A reversible oil pump for boat trim tabs must move about 0.42 mL of transmission fluid a turn against 25 bar, using two identical meshing gears at up to 3,200 rpm. They lie in pockets 15.1 mm across and 5.03 mm deep, on 13 mm centres, under a flat plate; one is driven with 0.25 N m by a shaft whose seat measures 6.02 mm, and the other turns freely on a fixed 5.97 mm pin. Leakage past the ends decides the output, so the total end clearance must stay between 0.015 and 0.045 mm. Two go into each pump, 10,000 a year.

One gear is pressed on and its twin runs free, yet a single 6.00 mm bore serves both, because the shaft and the pin carry the difference in fit.

Twelve teeth of module 1, 5 mm wide with 15 mm tips, displace 2π × 5 × (7.5² − 6.5² − 2.95²/12) = 417 mm³ a turn. Standard teeth of this number would be undercut at the root. These are shifted outwards by about 0.6 of a module, which also suits the 13 mm centres. The next pair of teeth meets before the last one parts.

The 10.5 mm root leaves 0.25 mm under the mating tips and 2.25 mm of metal round the bore. The backlash is 0.1 mm.

The flat shape, with no hub, can be pressed from powder in one level, which suits 10,000 a year. Sintering alone can't hold the end clearance, so bore, tips and faces carry stock and are ground after hardening, the width to within 0.005 mm. The bore's 0.3 mm chamfers help the press fit to start.

The part in CadQuery (millimetres):

```python
"""Gear."""

from math import acos, cos, degrees, hypot, pi, radians, sin, tan
import cadquery as cq

TEETH, MODULE, CENTRES, TIP_D, ROOT_D, GEAR_W, BACKLASH = 12, 1, 13, 15, 10.5, 5, 0.1  # 0.42 mL a turn
SHAFT_D = 6
GEAR_LEAD_IN = 0.3


def gear_outline(tip=TIP_D):
    """Twelve involute teeth, 20 degrees, shifted out so that the pair meshes without undercut."""
    base = MODULE * TEETH / 2 * cos(radians(20))
    involute = lambda r: tan(acos(base / r)) - acos(base / r)
    half = lambda r: degrees(pi / 2 / TEETH - BACKLASH / 2 / CENTRES + involute(CENTRES / 2) - involute(r))
    at = lambda r, angle: (r * cos(radians(angle)), r * sin(radians(angle)))
    radii = [base + (tip / 2 - base) * (k / 5) ** 1.5 for k in range(6)]
    step = 360 / TEETH
    outline = cq.Workplane("XY").moveTo(*at(ROOT_D / 2, -half(base)))
    for a in (k * step for k in range(TEETH)):
        outline = (
            outline.lineTo(*at(base, a - half(base)))
            .spline([at(r, a - half(r)) for r in radii[1:]], includeCurrent=True)
            .threePointArc(at(tip / 2, a), at(tip / 2, a + half(tip / 2)))
            .spline([at(r, a + half(r)) for r in radii[-2::-1]], includeCurrent=True)
            .lineTo(*at(ROOT_D / 2, a + half(base)))
            .threePointArc(at(ROOT_D / 2, a + step / 2), at(ROOT_D / 2, a + step - half(base)))
        )
    return outline.close()


gear = (
    gear_outline()
    .extrude(GEAR_W)
    .edges("|Z")
    .filter(lambda e: hypot(e.Center().x, e.Center().y) < ROOT_D / 2 + 0.01)
    .fillet(0.25)
)
gear = gear.cut(cq.Workplane("XY").circle(SHAFT_D / 2).extrude(GEAR_W))
gear = (
    gear.edges("%CIRCLE")
    .filter(lambda e: abs(e.radius() - SHAFT_D / 2) < 0.001)
    .chamfer(GEAR_LEAD_IN)
)

result = gear
```
